The torch is bolted to this turning end piece of a robot's wrist, and is taken off for repairs.

Datum: the front face, on the axis, distances backward in mm.

- Torch side, to a common pattern: spigot 62 h7, 6 long; eight M4 on a 56 circle; one 4 H7 pin on the same circle, 22.5° from a screw; an open way of 44 for cables. The torch mount bears on the front face, and its rim reaches back round the spigot to 5.
- A crossed roller bearing, 60 bore and 13 wide, lies from 21 to 34. Its inner ring must be clamped without play.
- A gear behind has a 60 recess, 4 deep, from 34 to 38. Its rim bears on the ring. Eight M3 screws come through it on a 52 circle.
- A lip seal for a 70 shaft runs between 13 and 20.
- The fixed bearing retainer ends at 13.
- The zero position must be markable.
- Peak torque 25 N m; 6 kg payload; 400 a year.

The bolt pattern is tight: outside the M4 threads only 1 mm of the spigot remains, and the screws will be undone for repairs. Aluminium threads would not last there, so I turn the piece from C45.

Going back from the spigot, an 88 mm disc, 6 thick, covers the seal and stays 1 mm clear of the torch mount's rim in front and of the retainer behind. Then comes a 70 mm track for the seal, ending in a shoulder at 21 mm against the bearing. The last step is a journal, ground 0.01 mm under 60, that carries the bearing and centres the gear.

The journal ends at 37.5 mm, half a millimetre short of the gear's recess floor. The M3 screws therefore pull the gear's rim against the inner ring and clamp it to the shoulder, and nothing else touches first. The wall there is 8 mm, enough for those threads. A 3 mm notch in the disc's rim marks zero.

The part in FreeCAD (millimetres):

```python
"""Tool flange. Origin: the middle of the front face, z toward the torch, so distances backward are negative."""

import math
import FreeCAD as App
import Part
from FreeCAD import Vector

FLANGE_X = 100  # bend axis to tool flange
PITCH = {2.5: 0.45, 3: 0.5, 4: 0.7, 5: 0.8, 6: 1, 8: 1.25, 10: 1.5, 12: 1.75, 16: 2}
TAP_DRILL = {2.5: 2.05, 3: 2.5, 4: 3.3, 5: 4.2, 6: 5, 8: 6.8, 10: 8.5, 12: 10.2, 16: 14}
FIT = 0.03  # play of a spigot, taken off its diameter
CLOSE = 0.01  # play of a ground spigot that centres a gear
KEY_W = 3  # a key of this width enters the notches on both sides of a joint at its zero
NOSE_X = 79
J6_TEETH = (13, 104)
J6_BEARING_X = 66
NIP = 0.25  # half the gap between the journal's end and the gear's recess floor, so that the screws clamp the bearing's inner ring
SPIGOT_D, SPIGOT_H, FLANGE_BORE, FLANGE_PCD = 62, 6, 44, 56  # hollow tool flange: 62 h7, 8 x M4, pin 4 H7


def at(x, y, z):
    return App.Placement(Vector(x, y, z), App.Rotation())


def polar(radius, degrees):
    return radius * math.cos(math.radians(degrees)), radius * math.sin(math.radians(degrees))


def ring(place, pcd, angles, start=0):
    """Places on a bolt circle: so many evenly spaced, or at these angles."""
    angles = [start + 360 * k / angles for k in range(angles)] if isinstance(angles, int) else angles
    return [place * at(*polar(pcd / 2, a), 0) for a in angles]


def lift(places, height):
    return [p * at(0, 0, height) for p in places]


def flip(places):
    """The same holes seen from their other end."""
    return [p * App.Placement(Vector(0, 0, 0), App.Rotation(Vector(1, 0, 0), 180)) for p in places]


def profile(points):
    """A turned piece's half section (r, z), with each chamfer (r, z, size) worked out."""
    out = []
    for before, p, after in zip(points[-1:] + points[:-1], points, points[1:] + points[:1]):
        here = Vector(p[0], 0, p[1])
        if len(p) > 2:
            out += [here + (Vector(q[0], 0, q[1]) - here).normalize() * p[2] for q in (before, after)]
        else:
            out.append(here)
    return out


def turned(points):
    """A half section (r, z) turned about the z axis; a third number is a chamfer."""
    section = profile(points)
    face = Part.Face(Part.makePolygon(section + section[:1]))
    return face.revolve(Vector(0, 0, 0), Vector(0, 0, 1), 360)


def placed(shape, places):
    return [shape.transformed(p.toMatrix()) for p in places]


def tapped(places, m, engaged):
    depth, core = engaged + 2 * PITCH[m], TAP_DRILL[m]
    floor = -depth - 2 * PITCH[m]
    hole = turned([(0, 0.2), (m / 2, 0.2), (m / 2, -depth), (core / 2, -depth), (core / 2, floor), (0, floor - point(core))])
    return placed(hole, places)


def reamed(places, d, depth):
    hole = turned([(0, 0.2), (d / 2, 0.2), (d / 2, -depth), (d / 2 - 0.1, -depth), (d / 2 - 0.1, -depth - 1),
                   (0, -depth - 1 - point(d - 0.2))])
    return placed(hole, places)


def notch(places, length, depth, width=KEY_W):
    """A round-ended slot, from each place along its x axis."""
    r = width / 2
    a, b = Vector(0, r, -depth), Vector(0, -r, -depth)
    c, d = Vector(length, -r, -depth), Vector(length, r, -depth)
    wire = Part.Wire([
        Part.Arc(a, Vector(-r, 0, -depth), b).toShape(),
        Part.LineSegment(b, c).toShape(),
        Part.Arc(c, Vector(length + r, 0, -depth), d).toShape(),
        Part.LineSegment(d, a).toShape(),
    ])
    return placed(Part.Face(wire).extrude(Vector(0, 0, depth + 0.2)), places)


def point(d):
    """How far the point of a 118 degree drill reaches."""
    return d / 2 / math.tan(math.radians(59))


J6_GEAR = App.Placement(Vector(0, 0, -FLANGE_X), App.Rotation(Vector(0, 0, 1), 180 + 180 / J6_TEETH[1]))
J6_GEAR_HOLES = ring(J6_GEAR, 52, 8)
FLANGE_HOLES, FLANGE_PIN = ring(at(0, 0, 0), FLANGE_PCD, 8), ring(at(0, 0, 0), FLANGE_PCD, [22.5])


def shaft(d):
    """The radius of a spigot or journal that slides into a bore of d."""
    return (d - FIT) / 2


FLANGE_BACK = J6_BEARING_X - 4 + 2 * NIP - FLANGE_X
FLANGE_BLANK = [(FLANGE_BORE / 2, FLANGE_BACK, 0.5), ((60 - CLOSE) / 2, FLANGE_BACK, 0.5), ((60 - CLOSE) / 2, NOSE_X - FLANGE_X),
                (35, NOSE_X - FLANGE_X, 1), (35, -12), (44, -12, 0.5), (44, -SPIGOT_H, 1),
                (shaft(SPIGOT_D), -SPIGOT_H), (shaft(SPIGOT_D), 0, 0.5), (FLANGE_BORE / 2, 0, 0.5)]


def tool_flange_cuts():
    back = flip(lift(J6_GEAR_HOLES, FLANGE_X + FLANGE_BACK))
    return (tapped(FLANGE_HOLES, 4, 8.6) + reamed(FLANGE_PIN, 4, 8)
            + notch([at(42.5, 0, -SPIGOT_H)], 4, 7) + tapped(back, 3, 6))


casting = turned(FLANGE_BLANK)
cuts = tool_flange_cuts()

result = casting.cut(cuts)
Part.show(result)
```
